A drilling rig turns its tool through three nested tubes, 400, 320 and 240 mm in outside diameter, and each tube needs three lengthwise drivers along 13.2 m that slide through a notched ring and take up to 200 kN m from it. The ring's bore is 5 mm larger than the tube and it grips over a length of 300 mm; the radial space between one tube and the next is 28 mm outside the 320 mm tube and 26 mm outside the 240 mm one. The drivers work in mud and grit, stock comes in 6 m lengths, and with three pieces to each line 1080 are needed a year.

The smallest tube decides the section, since the torque acts there at the shortest radius. At 131 mm, 200 kN m is 1520 kN, or 508 kN on each of three ribs.

A flat bar 20 mm high and 40 mm wide suits all three tubes. Its corners clear the next tube by 6.9 and 4.6 mm. It stands 17.5 mm into the ring's notch, so the pressure on its flank is 508,000 / (300 x 17.5) = 97 MPa, and the shear across its full width is 42 MPa.

The bar is S355 from stock, sawn to 4400 mm, bevelled along both edges of its foot and welded along the tube. Three pieces make up the 13.2 m, each within a stock length. The flanks stay plain from end to end. The ring can slide along the whole line, and any thrust has to pass by friction.

With square edges at its foot, the bar couldn't be welded on strongly enough. The ring clears the tube by only 2.5 mm, and two fillets of that leg, 1.8 mm in the throat, would carry 508,000 / (2 x 300 x 1.8) = 470 MPa in shear, more than twice the 205 MPa at which S355 yields. Both long edges of the foot therefore have a bevel of 10 mm at 45 degrees, which is filled with weld and ground flush with the flanks; the shear in the welds is 508,000 / (2 x 300 x 10) = 85 MPa. The ring bears on the upper 7.5 mm of the weld as it does on the bar above, so the bevels have to be filled right out to the flanks.

The part in OpenSCAD (millimetres):

```openscad
// Kelly rib.

$fn = 96;

RIB = [20, 40];
RIB_L = 4400;
BEVEL = 10;  // on the foot's long edges, at -x; filled with weld and ground flush with the flanks

module rib_profile() {
    x = RIB[0] / 2;
    y = RIB[1] / 2;
    polygon([
        [x, -y],
        [x, y],
        [-x + BEVEL, y],
        [-x, y - BEVEL],
        [-x, -y + BEVEL],
        [-x + BEVEL, -y]
    ]);
}

linear_extrude(height = RIB_L)
    rib_profile();
```
